Each drawer of a laboratory shaker is opened by hand many times a day, with gloves on, and needs something to pull.

- Drawer front: a flat face 121 x 29 mm, on a board 11 mm thick in all. Two clearance holes for M3 lie 103 mm apart, 7 mm above the face's middle, and are reached from behind.
- Pull: 19 N in normal use, 50 N when yanked, straight out at the middle.
- Room: no more than 28 mm out from the face. Beyond that, microplates are lifted past it from the drawers below.
- At least 17 mm of depth for gloved fingers behind the grip.
- Wiped daily with 70% ethanol, so there should be no crevices or visible fixings in front.

Three go into each instrument, 900 a year.

Gloves and wiping call for a smooth bar without joints. I bend it from 6 mm rod in stainless 316 and polish it.

The rod leaves the face with short straight legs, turns through 60 degrees at a radius of 8 mm, and runs across in a shallow bow of 95 mm radius. At the middle it stands 25.7 mm out, inside the 28 allowed, and leaves 19.7 mm for fingers.

Taken as a beam resting on its ends, the bar sees 50 x 103 / 4 = 1,290 N mm. With a section modulus of 21.2 mm³ that is 61 MPa, far below the steel's yield.

After bending, the legs' ends are milled flat and square. Each gets an M3 thread 5.5 mm deep for a screw from behind, so nothing shows in front. The thread runs a little way into the bend, and about 1 mm of wall is left round it.

The model, in FreeCAD:

```python
"""Handle. The origin lies on the face, midway between the legs and 7 mm above the face's middle; y points up and z out of the face."""

import math
import FreeCAD as App
import Part
from FreeCAD import Vector

HANDLE_D, HANDLE_SPAN, HANDLE_LEG, HANDLE_R, HANDLE_TURN = 6, 103, 3, 8, 60
HANDLE_BOW = (HANDLE_SPAN / 2 - HANDLE_R * (1 - math.cos(math.radians(HANDLE_TURN)))) / math.cos(math.radians(HANDLE_TURN))
HANDLE_DEPTH = 5.5
THREADS = {3: 0.5, 4: 0.7, 5: 0.8}


def drilled(d, depth):
    hole = Part.makeCylinder(d / 2, depth)
    tip = Part.makeCone(d / 2, 0, 0.3 * d, Vector(0, 0, depth))
    return hole.fuse(tip)


def tapped(d, depth):
    """A blind thread, drilled two pitches deeper."""
    drill = drilled(d - THREADS[d], depth + 2 * THREADS[d])
    return drill.fuse(Part.makeCylinder(d / 2, depth)).removeSplitter()


def bend(side, angle):
    """The point at an angle along the bend above a leg, side -1 or 1."""
    a = math.radians(angle)
    x = HANDLE_SPAN / 2 - HANDLE_R * (1 - math.cos(a))
    return Vector(side * x, 0, HANDLE_LEG + HANDLE_R * math.sin(a))


HANDLE_HOLES = [s * HANDLE_SPAN / 2 for s in (-1, 1)]

left = [bend(-1, a) for a in (0, HANDLE_TURN / 2, HANDLE_TURN)]
right = [bend(1, a) for a in (HANDLE_TURN, HANDLE_TURN / 2, 0)]
top = Vector(0, 0, left[2].z + HANDLE_BOW * (1 - math.sin(math.radians(HANDLE_TURN))))
start = Vector(-HANDLE_SPAN / 2, 0, 0)
end = Vector(HANDLE_SPAN / 2, 0, 0)

path = Part.Wire([
    Part.LineSegment(start, left[0]).toShape(),
    Part.Arc(*left).toShape(),
    Part.Arc(left[2], top, right[0]).toShape(),
    Part.Arc(*right).toShape(),
    Part.LineSegment(right[2], end).toShape(),
])
profile = Part.Wire([Part.Circle(start, Vector(0, 0, 1), HANDLE_D / 2).toShape()])
handle = path.makePipeShell([profile], True, False)

for x in HANDLE_HOLES:
    handle = handle.cut(tapped(3, HANDLE_DEPTH).translated(Vector(x, 0, 0)))

result = handle
Part.show(result)
```
